On a firefighting robot's deck, cables rise through glands beside a fender. This part covers them and carries two panels, one with controls and one blank. Distances are from the fender's wall, heights from the deck, sideways from the part's middle.

- Two glands of 29 mm across flats stand 90 mm from the wall, 20 mm either side; two of up to 24 mm stand 66 mm from it, 48 mm either side.
- The fender's wall is upright from 29 to 130 mm, then leans back 23 mm up to its top at 154 mm. A flat roof will close the part there. Below 29 mm the fender leans back 23 mm too, down to its floor 4 mm above the deck. The deck's edge lies 7 mm short of the wall.
- Each panel is 136 × 114 mm, with six M5 screws: three across at 60 mm spacing, in two rows 98 mm apart. One must be reached from ahead, one from behind.
- Switches behind the panels need 100 × 75 mm of free opening.
- Hand loads, rain and spray. 48 a year.

The glands set the plan. A narrow nose 112 mm from the wall, 60 mm wide, with two wings running back at 45°, clears every gland by about 5 mm or more. The same wings turn one panel forward and the other rearward, and at 158 mm long each has room for a 136 mm panel.

Nose and wings are one piece of 2 mm S235, laser-cut and folded twice, so there is no seam on the exposed corners. It stands 154 mm high, level with the fender's top, and the upper corners of the wings follow the fender's lean, so the joint closes there without a filler.

At the foot the wings alone would not close. They end square, while below 29 mm the fender leans away from them, and a gap about 28 mm wide between the deck's edge and the fender would let spray in from below. So an angle, folded from the same 2 mm sheet, runs between the wings and is welded to them and to the fender's wall. At 34 mm high it laps the upright wall by 5 mm; at 22 mm deep it reaches 15 mm in from the deck's edge, and its foot is sealed to the deck. The roof is a piece of its own and is not in the model below.

Each wing has a 104 × 80 mm opening, centred 74 mm above the deck. That leaves a rim 16 to 17 mm wide under the panel for a seal and screws. Six 7 mm holes round it locate M5 weld nuts, since 2 mm sheet is too thin to hold a thread.

The model, in CadQuery:

```python
"""Console. x runs along the fender from the part's middle, y toward the fender, whose wall is at y = 392, and z up, with the deck at z = 654."""

import math
import cadquery as cq

PILOT = {4: 6, 5: 7, 8: 10.5, 12: 14.8}  # holes for DIN 929 weld nuts
SKIN = 2
DECK = 654
FENDER_IN = 392
MID_TOP = 808
PANEL_OPENING = (104, 80)
CONSOLE_X, CONSOLE_Y, CONSOLE_Z, PANEL_SCREWS = 30, 280, 728, [(a * 60, b * 49) for a in (1, 0, -1) for b in (1, -1)]
FOOT_ANGLE = (22, 34)  # depth and height; it closes the gap between deck and fender

run = (FENDER_IN - CONSOLE_Y) / 2


def console_panel_place(end):
    """The outside of one slanted face of the console, with y up."""
    shift = SKIN / math.sqrt(2)
    origin = (end * (CONSOLE_X + run + shift), CONSOLE_Y + run - shift, CONSOLE_Z)
    return cq.Plane(origin=origin, xDir=(1, end, 0), normal=(end, -1, 0))


depth, height = FOOT_ANGLE
foot = [(FENDER_IN - depth, DECK), (FENDER_IN, DECK), (FENDER_IN, DECK + height), (FENDER_IN - SKIN, DECK + height),
        (FENDER_IN - SKIN, DECK + SKIN), (FENDER_IN - depth, DECK + SKIN)]
back = FENDER_IN + 23
half = CONSOLE_X + back - CONSOLE_Y
between = [(-CONSOLE_X, CONSOLE_Y), (CONSOLE_X, CONSOLE_Y), (half, back), (-half, back)]  # the wings' insides, on which the angle ends
angle = (
    cq.Workplane("YZ")
    .polyline(foot).close()
    .extrude(half, both=True)
    .edges(cq.selectors.NearestToPointSelector((0, FENDER_IN, DECK))).fillet(2 * SKIN)
    .edges(cq.selectors.NearestToPointSelector((0, FENDER_IN - SKIN, DECK + SKIN))).fillet(SKIN)
    .intersect(
        cq.Workplane("XY", origin=(0, 0, DECK))
        .polyline(between).close()
        .extrude(2 * height, both=True)
    )
)

# the bent sheet, seen from above
right = [
    (CONSOLE_X, CONSOLE_Y),
    (half, back),
    (half + SKIN / math.sqrt(2), back - SKIN / math.sqrt(2)),
    (CONSOLE_X + SKIN * math.tan(math.radians(22.5)), CONSOLE_Y - SKIN),
]
left = [(-x, y) for x, y in reversed(right)]
console = (
    cq.Workplane("XY", origin=(0, 0, DECK))
    .polyline(right + left).close()
    .extrude(MID_TOP - DECK)
    .edges("|Z").filter(lambda e: abs(e.Center().y - CONSOLE_Y) < 0.1).fillet(SKIN)
    .edges("|Z").filter(lambda e: abs(e.Center().y - CONSOLE_Y + SKIN) < 0.1).fillet(2 * SKIN)
)

# below the fender's top edge the wings stop at its wall
notch = [(FENDER_IN, DECK), (back, DECK), (back, MID_TOP), (FENDER_IN, MID_TOP - 24)]
opening = cq.Sketch().rect(*PANEL_OPENING).vertices().fillet(10)
for end in (1, -1):
    face = console_panel_place(end)
    corner = [(end * (y - CONSOLE_Y - run) * math.sqrt(2), z - CONSOLE_Z) for y, z in notch]
    console = (
        console
        .cut(cq.Workplane(face).polyline(corner).close().extrude(-SKIN))
        .cut(cq.Workplane(face).placeSketch(opening).extrude(-SKIN))
        .cut(cq.Workplane(face).pushPoints(PANEL_SCREWS).circle(PILOT[5] / 2).extrude(-SKIN))
    )

result = console.union(angle)
```
